Each ground wheel of a mower's rubber track turns on two ball bearings, 20 mm bore and 14 mm wide, with 20 mm spacers between and outside them, an 88 mm stack in all. A fixed shaft runs through the stack between two 4 mm walls. An M10 bolt enters each end through the wall and reaches 17 to 21 mm past its inner face; tightening it must clamp walls, spacers and inner rings together. The wheel may carry the machine's whole 1,550 N, half on each bearing, with their centres 17 mm either side of the middle. The place is wet and muddy, and wheels are changed in the field. With eight wheels on a mower and 300 mowers, 2,400 are needed a year.

For the bolts to clamp the stack, the shaft must never touch the walls, so it is 87.6 mm long inside 88 mm. Its diameter is 19.96 mm, which slides through the bearings by hand.

Each bearing puts 775 N on it at 27 mm from the end of the stack, a moment of 21 Nm. That is 28 MPa where the tapped hole ends, low for C45. The M10 threads go into holes 26 mm deep, past the longest bolt, and leave about 36 mm solid in the middle. It is turned from bar with 1 mm chamfers to lead it into the bearings, tapped at both ends, and zinc plated against rust. Both ends are alike, so it cannot go in the wrong way round.

CAD program (OpenSCAD, mm):

```openscad
// Axle.

$fn = 96;

BEARING_D = 20;
BEARING_W = 14;
SPACER_L = 20;
WHEEL_STACK = 2 * BEARING_W + 3 * SPACER_L;
AXLE_D = BEARING_D - 0.04;
AXLE_L = WHEEL_STACK - 0.4;
AXLE_TAP = 26;
CHAMFER = 1;
eps = 0.01;

module axle() {
    difference() {
        rotate_extrude()
            polygon([
                [0, -AXLE_L / 2],
                [AXLE_D / 2 - CHAMFER, -AXLE_L / 2],
                [AXLE_D / 2, -AXLE_L / 2 + CHAMFER],
                [AXLE_D / 2, AXLE_L / 2 - CHAMFER],
                [AXLE_D / 2 - CHAMFER, AXLE_L / 2],
                [0, AXLE_L / 2]
            ]);
        for (way = [0, 1])
            mirror([0, 0, way])
                translate([0, 0, AXLE_L / 2 - AXLE_TAP])
                    cylinder(r = 5, h = AXLE_TAP + eps);  // M10
    }
}

axle();
```
